We need the piece that ties a steel arm to a sliding carriage in a leg exerciser. The arm is S355, 8 mm wide and 15 high. It lies flat on the carriage's top face, along its middle, and comes in from the hip side.

Take the middle of that face as datum. The face is 31 mm long and 64 wide, with M5 threads 13 mm deep at ±9 along and ±24 across. The arm ends 7.5 mm past the datum. Rails stand 35 mm to each side, and from each a ledge reaches in to 9 mm from the middle, 14.8 mm above the face.

At its far end the arm brings 600 N lengthwise, 37 mm above the face, and 90 N down, 84.5 mm ahead of the datum. If the leg lies on one side only, it also twists with 21 N m about its length. The joint is never taken apart. Indoors, near grease. 300 a year.

The twist decides the shape: 21 N m needs width, and the threads 48 mm apart give it, 21,000 / 48 = 438 N on the two screws of one side. So this is a plate that covers the carriage's whole face, 31 x 64 mm.

The arm goes into a slot, 8.2 mm wide and 23 deep, and is welded along both flanks and at its end. Arm and plate share one flat underside, so they can be welded on a flat jig. An 8 mm web behind the slot keeps both halves of the plate together.

S355 welds to the arm without trouble. At 6 mm thick, with M5 button heads on top, the plate stands 8.75 mm high under the 14.8 mm ledge. It is laser-cut, the four 5.5 mm holes are drilled, and it is zinc-plated after welding so that the bead is covered too.

The model, in build123d:

```python
"""Post foot."""

from build123d import *

CLEAR = {2: 2.4, 3: 3.4, 4: 4.5, 5: 5.5, 6: 6.2}  # clearance holes for metric screws, by thread size
CORE_L = 31
CORE_W = 64
BLADE_T = 8
POST_TAB = 23
POST_TAB_PLAY = 0.2
POST_FOOT_T, POST_FOOT_SCREWS = 6, [(x, y) for x in (-9, 9) for y in (-24, 24)]


def post_foot_outline():
    with BuildSketch() as outline:
        RectangleRounded(CORE_L, CORE_W, 2)
        with Locations((-CORE_L / 2, 0)):
            Rectangle(2 * POST_TAB, BLADE_T + POST_TAB_PLAY, mode=Mode.SUBTRACT)
    return outline.sketch


with BuildPart() as foot:
    extrude(post_foot_outline(), amount=POST_FOOT_T)
    with Locations(*POST_FOOT_SCREWS):
        Hole(CLEAR[5] / 2)

result = foot.part
```
